Two of these spacers hold a polished guide plate parallel to the head plate of a coil winder, 51.2 mm from its right face. An M4 screw runs along each axis from behind the head plate into a blind thread in the guide plate's back, since the wire slides over the front, 60.7 mm from the head plate, and pulls there with up to 4 N. Beside one spacer a roller turns that leaves a radius of 11.2 mm over the last 5 mm before the guide plate, and elsewhere, too, 11 mm are free; 400 a year are needed, for a dry workshop.

Length is what counts: two spacers of unequal length would tilt the guide plate. They are turned from 14.29 mm bright bar in free-cutting steel and faced to 51.2 mm.

The bore is 5.5 for a 4 mm screw. A hole this long, over nine diameters, may wander a little in drilling, and the extra room keeps the screw from touching.

The foot is turned to 12 mm over 18, the middle keeps the bar's diameter, and the nose is 9 across. If one spacer took the wire's whole pull, it would tip with 4 × 60.7 = 243 N mm. On a foot of 5.7 mm radius inside its chamfer the screw needs only 243/5.7 = 43 N to hold that, far below what an M4 gives when tightened. The nose stays 6.7 mm clear of the roller. The surface is blackened.

CAD program (CadQuery, mm):

```python
"""Guide post."""

import cadquery as cq

FLAT_10 = 9.53
BRIGHT_14 = 14.29
END_PLAY = 0.1
EDGE = 0.3
RING_X = -15
PLATE_R = -73
ROLLER_FACE = 2.6
GUIDE_PLATE_X = RING_X + ROLLER_FACE + END_PLAY
GUIDE_T = FLAT_10
GUIDE_BACK = GUIDE_PLATE_X - GUIDE_T
GUIDE_POST_BORE = 5.5


def make_guide_post():
    """A spacer; the guide plate's screw runs through it."""
    return (
        cq.Workplane("XY")
        .circle(12 / 2)
        .extrude(18)
        .faces(">Z")
        .workplane()
        .circle(BRIGHT_14 / 2)
        .extrude(32 - 18)
        .faces(">Z")
        .workplane()
        .circle(9 / 2)
        .extrude(GUIDE_BACK - PLATE_R - 32)
        .faces("<Z or >Z")
        .edges()
        .chamfer(EDGE)
        .faces(">Z")
        .workplane()
        .hole(GUIDE_POST_BORE)
    )


result = make_guide_post()
```
